By turning this pin the user of crimping pliers shifts a link's pivot and so sets how far the dies close. On one axis it turns in an 8 mm hole in the lower frame plate and a 6 mm hole in the upper. Both plates are 2.8 mm thick, with 5.9 mm between them. There it carries a link, 5.6 mm thick with 7 mm holes, whose centre must lie 0.35 mm off that axis. The link pushes with 3.6 kN. On the upper plate sits a 1.5 mm setting wheel, its 6 mm hole flattened at 2.2 mm from the axis. Seen from above, the offset points 19° anticlockwise from the flat's normal. The pin enters from below, and may reach 8.9 mm below the middle of the gap. Surfaces stay unground after hardening; 50,000 are made a year.

To go in from one side, every journal must fit inside the one below it. With 0.11 mm of play they are 7.89, 6.89 and 5.89 mm thick. The eccentric reaches 0.35 + 3.45 = 3.80 mm from the axis, inside the foot's 3.95 mm. On its near side it still has 3.10 mm, outside the top journal's 2.95 mm.

The blank is cold-headed from 42CrMo4. The eccentric and the flat are then milled, and the pin is hardened to 50 HRC. Each frame plate takes 1.8 kN. At the top the flat leaves 2.5 mm of full journal in the plate, which is 1800 / (5.89 × 2.5) = 122 MPa of bearing pressure.

The load turns the pin with at most 3600 × 0.35 = 1.3 N·m, and the flat passes this to the wheel. The flat starts 0.3 mm below the plate's upper face, so the wheel can seat fully. A retaining ring in a 4 mm groove holds wheel and pin, against a head 11.5 mm across.

CAD program (CadQuery, mm):

```python
"""Eccentric pin. Foot, eccentric and top journal step down, so that it goes in from below."""

from math import cos, radians, sin
import cadquery as cq


def polar(radius, angle):
    return radius * cos(radians(angle)), radius * sin(radians(angle))


PLATE = 2.8  # cold-rolled strip, within 0.06
GAP = 5.9  # between the plates; takes the flange of a die, and leaves jaw and link 0.16 at their thickest
FACE = GAP / 2 + PLATE
PLAY, END_PLAY = 0.11, 0.3  # comes off every pin, as pins and holes run unground after hardening; is left along it
THROW = polar(0.35, 130)  # of the eccentric, at its working setting
PIN = 6
ECCENTRIC, ECCENTRIC_FOOT = 7, 8
WHEEL_THICK = 1.5
WHEEL_FLAT = 2.2
NOTCHES = 6
NOTCH_PITCH = 36
LOCK_ANGLE = 201
FLAT_ANGLE = LOCK_ANGLE - (NOTCHES - 1) * NOTCH_PITCH / 2
FLOOR = 8.9  # how far the pin may reach below the middle of the gap
RING = (4, 9, 3.34)
RING_THICK = 0.7
GROOVE, PIN_END = RING_THICK + 0.05, 1.4
PIN_HEAD, PIN_RELIEF = 3.5, 0.3  # how much wider the head is than the pin


def turned(profile):
    """A round piece from its half section (radius, z), from one end of the axis to the other."""
    return cq.Workplane("XZ").polyline(profile).close().revolve(360, (0, 0, 0), (0, 1, 0))


def pin_head(hole, r):
    """The head under a shank of radius r, with a relief in its face in place of a fillet, so that it lies flat."""
    rim, floor = (hole + PIN_HEAD) / 2, -FACE - PIN_RELIEF
    return [(0, -FLOOR), (rim - 0.4, -FLOOR), (rim, 0.4 - FLOOR), (rim, -FACE),
            (hole / 2 + 0.9, -FACE), (hole / 2 + 0.6, floor), (hole / 2 + 0.25, floor), (r, -FACE)]


def pin_end(r, ring, seat):
    top = seat + GROOVE + PIN_END
    return [(r, seat), (ring[0] / 2, seat), (ring[0] / 2, seat + GROOVE), (r, seat + GROOVE), (r, top - 0.3), (r - 0.3, top), (0, top)]


RING_SEAT = FACE + END_PLAY
WHEEL_RING_SEAT = RING_SEAT + WHEEL_THICK
ECCENTRIC_FROM, ECCENTRIC_TO, FLAT_FROM, PIN_FLAT = -GAP / 2 - END_PLAY, GAP / 2 - PLAY, FACE - END_PLAY, WHEEL_FLAT - PLAY / 2

foot, top = (ECCENTRIC_FOOT - PLAY) / 2, (PIN - PLAY) / 2
pin = turned([*pin_head(ECCENTRIC_FOOT, foot), (foot, ECCENTRIC_TO), (top, ECCENTRIC_TO), *pin_end(top, RING, WHEEL_RING_SEAT)])

around_eccentric = (
    cq.Workplane("XY", origin=(0, 0, ECCENTRIC_FROM))
    .circle(ECCENTRIC_FOOT)
    .moveTo(*THROW)
    .circle((ECCENTRIC - PLAY) / 2)
    .extrude(ECCENTRIC_TO - ECCENTRIC_FROM)
)

beyond_flat = (
    cq.Workplane("XY", origin=(0, 0, FLAT_FROM))
    .transformed(rotate=(0, 0, FLAT_ANGLE))
    .center(PIN_FLAT + PIN / 2, 0)
    .rect(PIN, PIN)
    .extrude(FLOOR)
)

result = pin.cut(around_eccentric).cut(beyond_flat)
```
